As a spindle shaft warms it grows, and its rear bearings must follow without play. This part carries them. Distances run back from the front face of the fixed carrier.
- Bearings: two, 47 mm outside and 9 wide, side by side from 5 to 23.
- A ball cage with preloaded 3 mm balls, from 0.5 to 21.5, rolls between the part and the carrier's 60 mm bore.
- Six springs, 5 mm across on a 48.6 mm circle, push the part rearward with about 33 N each. The push must reach the bearings' outer rings.
- A fixed 2 mm pin at radius 24.3 stands out to 3 and must stop the part from turning.
- Movement: a few tenths of a millimetre.
- Side load 113 N.
- Bearing bore true to the outside within 0.006.
- 300 a year.

Balls of 3 mm in a 60 mm bore fix the outside at 54. They roll directly on it, so the surface must be hard and very round. The sleeve is turned from 16MnCr5, case-hardened to 60 HRC and ground.

The wall over the bearings is 3.5 mm. At the front, a lip 4 mm long narrows the bore from 47 to 43 mm. It carries the springs' push to the outer ring, and its face takes the springs and the pin.

The sleeve is 22 long and starts 1 mm behind the carrier's front face, which leaves room to move forward. The pin enters by 2 mm, into a hole 2.6 deep and 2.3 wide. It therefore stops rotation without hindering the slide.

The rear mouth and both outer edges are chamfered, to lead in the bearings and the ball cage.

CAD program (build123d, mm):

```python
"""Sliding sleeve. It is built rearward from its own front face at z = 0, 1 mm behind the carrier's front face.
Names that end in _Z are distances from the spindle's nose face."""

from math import radians, tan
from build123d import *

MOTOR_ROOM_Z = 58
JACKET_H = 128
REAR_D = 47
REAR_W = 9
REAR_Z = 191
REAR_LAND = 43
REAR_END_Z = REAR_Z + 2 * REAR_W
CARRIER_Z = MOTOR_ROOM_Z + JACKET_H
SLIDER_D = 54
SLIDER_Z = CARRIER_Z + 1
SLIDER_H = REAR_END_Z - SLIDER_Z
PRELOAD_R = 24.3
GUIDE_PIN = (PRELOAD_R, 0)
GUIDE_PIN_D = 2
GUIDE_HOLE = 2.6
UP = (Align.CENTER, Align.CENTER, Align.MIN)


def section(outside, inside=()):
    """Half section of a round piece from its outside and inside, each as (diameter, height), rising."""
    inside = inside or [(0, outside[0][1]), (0, outside[-1][1])]
    with BuildSketch(Plane.XZ) as sketch:
        Polygon(*[(d / 2, z) for d, z in [*outside, *reversed(inside)]], align=None)
    return sketch.sketch


def outer(d, z0, z1, c=0.3):
    """A plain diameter with both ends chamfered."""
    return [(d - 2 * c, z0), (d, z0 + c), (d, z1 - c), (d - 2 * c, z1)]


def inner(d, z0, z1, c=0.3):
    """A plain bore with both mouths chamfered."""
    return [(d + 2 * c, z0), (d, z0 + c), (d, z1 - c), (d + 2 * c, z1)]


def pockets(places, d, z0, z1):
    """Flat-bottomed holes between two heights."""
    with Locations(*[(x, y, min(z0, z1)) for x, y in places]):
        Cylinder(d / 2, abs(z1 - z0), align=UP, mode=Mode.SUBTRACT)


def point(d):
    """Length of a 140 degree drill point."""
    return d / 2 * tan(radians(20))


def drilled(places, d, z0, z1):
    """Blind holes from z0, at full diameter to z1."""
    pockets(places, d, z0, z1)
    with Locations(*[Pos(x, y, z1) * Rot(180 * (z1 < z0), 0, 0) for x, y in places]):
        Cone(d / 2, 0, point(d), align=UP, mode=Mode.SUBTRACT)


SLIDER_OUT = outer(SLIDER_D, 0, SLIDER_H, 0.4)
SLIDER_IN = [(REAR_LAND, 0), (REAR_LAND, REAR_Z - SLIDER_Z), (REAR_D, REAR_Z - SLIDER_Z), *inner(REAR_D, 0, SLIDER_H, 0.5)[2:]]

with BuildPart() as part:
    revolve(section(SLIDER_OUT, SLIDER_IN), Axis.Z)
    drilled([GUIDE_PIN], GUIDE_PIN_D + 0.3, 0, GUIDE_HOLE)

result = part.part
```
